An 11 W processor on a server card must stay under 105 °C in 35 °C air moving at 1 m/s along x, and this part carries its heat away. Measure from the centre of its 23 mm square lid, with heights from the top of the thermal pad on it. A 1.3 mm wire clip presses with 24 N: its straight run lies along y = 0 from x = −23.8 to 23.8, then one arm leaves toward −y at the left end and the other toward +y at the right. The arms bear 2.2 mm up, 3.6 mm off the centreline, and need room to swing. They hook to anchors 7.4 x 2.5 mm at (−23.8, −16.7) and (23.8, 16.7), which stand up from the board. A latch at x = 37.5, y = 3.5 to 10.7, bends 1.5 mm toward the part. There is room from x = −41 to 37.4, 25 mm either side and 16 mm up; mass at most 60 g, 50,000 a year.

The budget is (105 − 35) / 11 = 6.4 K/W, pad included. About 16 cm³ of metal weighs 43 g in aluminium and 140 g in copper, so it is 6063, extruded along the air, sawn, milled and anodised.

Sixteen fins, 1 mm thick at 2.7 mm pitch, stand on a 2.2 mm base, 13.5 mm high overall. From just left of the centre to the right end they are milled down to 10.6 mm.

The middle is left open for the clip. Two ribs 2.2 mm high form a 1.55 mm groove that keeps the 1.3 mm wire from sliding sideways. Cross slots 8 mm wide, milled down to the base, let the arms out and give them a flat floor to press on. Each rib has one narrow gap, where an arm leaves, and the gap's end stops the sink sliding along its fins.

Two corners are cut away around the anchors. A third cut ends the sink at x = 33.7 beside the latch, which would otherwise bend into the fins. The inside corners of these three cuts have a 2.3 mm radius for the cutter.

The model, in CadQuery:

```python
"""Heat sink."""

import cadquery as cq

SINK_X0, STEP_X, SINK_X1 = -39.4, -2.2, 37  # from the chip's centre
BASE_T, SINK_H, LOW_H = 2.2, 13.5, 10.6
FINS, FIN_PITCH, FIN_T, FIN_R = 8, 2.7, 1, 0.4  # on each side of the clip's channel
SINK_W = 2 * FINS * FIN_PITCH + FIN_T
NEAR_CUT, FAR_CUT, LATCH_CUT = (-17, -9.8), (18.2, 12.5), (33.7, -2)  # inside corners
CUT_R = 2.3
GROOVE_W, RIB = 1.55, (0.8, 2.2)  # two ribs hold the clip in a groove
ARM_SLOT_W, ARM_SLOT_Y = 8, 1.7  # cross slots for the clip's arms
RIB_GAP, RIB_GAP_AT = 4, (22.55, 1.3)  # each arm leaves the groove here; the rib runs up to it and stops the sink along its fins
CLIP_X = 23.8
CLIP_Y = 16.7


def is_rounded(edge):
    c = edge.Center()
    return c.z > BASE_T + 1 or (c.z > 1 and FIN_PITCH < abs(c.y) < SINK_W / 2 - 0.1)


section = cq.Workplane("YZ", origin=(SINK_X0, 0, 0))
length = SINK_X1 - SINK_X0

base = section.center(0, BASE_T / 2).rect(SINK_W, BASE_T).extrude(length)
fins = (
    section.pushPoints([(k * FIN_PITCH, SINK_H / 2) for k in range(-FINS, FINS + 1) if k])
    .rect(FIN_T, SINK_H)
    .extrude(length)
)
ribs = (
    section.pushPoints([(s * (GROOVE_W + RIB[0]) / 2, BASE_T) for s in (-1, 1)])
    .rect(RIB[0], 2 * RIB[1])
    .extrude(length)
    .edges("|X")
    .fillet(RIB[0] * 0.4)
)
sink = base.union(fins).edges("|X").filter(is_rounded).fillet(FIN_R).union(ribs)

# step in the fins
sink = sink.cut(
    cq.Workplane(origin=(STEP_X, 0, LOW_H)).box(length, SINK_W, SINK_H, centered=(False, True, False))
)

# cut-outs for both anchors and the cache latch
for (x, y), side in (NEAR_CUT, -1), (FAR_CUT, 1), (LATCH_CUT, 1):
    sink = sink.cut(
        cq.Workplane("XY")
        .center(x + side * SINK_W / 2, y + side * SINK_W / 2)
        .rect(SINK_W, SINK_W)
        .extrude(SINK_H)
        .edges("|Z")
        .fillet(CUT_R)
    )

# cross slots for the clip's arms
arm_slot = (
    cq.Workplane("XY", origin=(CLIP_X, CLIP_Y, BASE_T))
    .rect(ARM_SLOT_W, 2 * (CLIP_Y - ARM_SLOT_Y))
    .extrude(SINK_H)
    .edges("|Z")
    .fillet(RIB_GAP / 2)
)
rib_gap = (
    cq.Workplane("XY", origin=(RIB_GAP_AT[0], CLIP_Y, BASE_T))
    .slot2D(2 * (CLIP_Y - RIB_GAP_AT[1]) + RIB_GAP, RIB_GAP, 90)
    .extrude(SINK_H)
)
arm_slot = arm_slot.union(rib_gap)
sink = sink.cut(arm_slot).cut(arm_slot.rotate((0, 0, 0), (0, 0, 1), 180))

result = sink
```
